Nine thousand a year are needed of the part that joins a stepper motor to a lead screw in a small engraver, carrying 0.28 N m and 50 N of push or pull. With the motor's face as datum, a 2 mm high pilot boss surrounds the 5 mm shaft, which ends at 18 mm and has a flat 2 mm from its axis. The 8 mm screw begins there, and has a sunk flat 5 mm long, centred at 23.5 mm and 2.5 mm from the axis. Nothing may reach past 27.8 mm, or outside an 18 mm circle, fasteners included, since a moving carriage closes over it.

Thrust as well as torque passes through, so a springy coupling would add lost motion. This one is rigid: a 14 mm bar of 6061-T6, 25 mm long, sitting from 2.5 to 27.5 mm and so clear of the pilot boss.

A rigid coupling must run true. The 5 mm bore goes right through and the 8 mm bore is sunk 9.5 mm into the screw's end, both from one chucking. They are 0.03 mm over size to leave room for the anodising. The screw's end meets the shaft's, so push goes straight across.

Each side takes two M4 set screws at right angles, one on the flat. The sunk flat is only 1 mm longer than its set screw is wide, so its ends also stop the lead screw pulling out. On the motor shaft, pull relies on the set screws' grip. The wall at the 8 mm bore is 3 mm, about four threads.

CAD program (OpenSCAD, mm):

```openscad
// Coupling. The motor shaft enters at z = 0, which lies 2.5 mm from the motor's face,
// and the lead screw at the top; each takes two set screws at right angles.

$fn = 96;

SCREW = 8;
SHAFT = 5;
SHAFT_LENGTH = 18;
COUPLING = 14;
COUPLING_LENGTH = 25;
COUPLING_GAP = 2.5;
SET_SCREW_IN = 4;
COUPLING_BORES = [SHAFT + 0.03, SCREW + 0.03];  // with room for the anodising
SET_SCREW_Z = [SET_SCREW_IN, COUPLING_LENGTH - SET_SCREW_IN];  // on the flats of the shaft and of the lead screw
SMALL_SET_SCREW_Z = [2 * SET_SCREW_IN, SET_SCREW_Z[1]];  // a quarter turn further round
SET_SCREW = 4;
CHAMFER = 0.5;
eps = 0.01;

module body() {
    r = COUPLING / 2;
    rotate_extrude()
        polygon([
            [0, 0],
            [r - CHAMFER, 0],
            [r, CHAMFER],
            [r, COUPLING_LENGTH - CHAMFER],
            [r - CHAMFER, COUPLING_LENGTH],
            [0, COUPLING_LENGTH]
        ]);
}

module bores() {
    screw_depth = COUPLING_LENGTH + COUPLING_GAP - SHAFT_LENGTH;
    translate([0, 0, -eps])
        cylinder(d = COUPLING_BORES[0], h = COUPLING_LENGTH + 2 * eps);
    translate([0, 0, COUPLING_LENGTH - screw_depth])
        cylinder(d = COUPLING_BORES[1], h = screw_depth + eps);
}

module set_screws(places, direction) {
    for (z = places)
        translate([0, 0, z])
            rotate(direction)
                cylinder(d = SET_SCREW, h = COUPLING);  // M4
}

difference() {
    body();
    bores();
    set_screws(SET_SCREW_Z, [0, 90, 0]);
    set_screws(SMALL_SET_SCREW_Z, [90, 0, 0]);
}
```
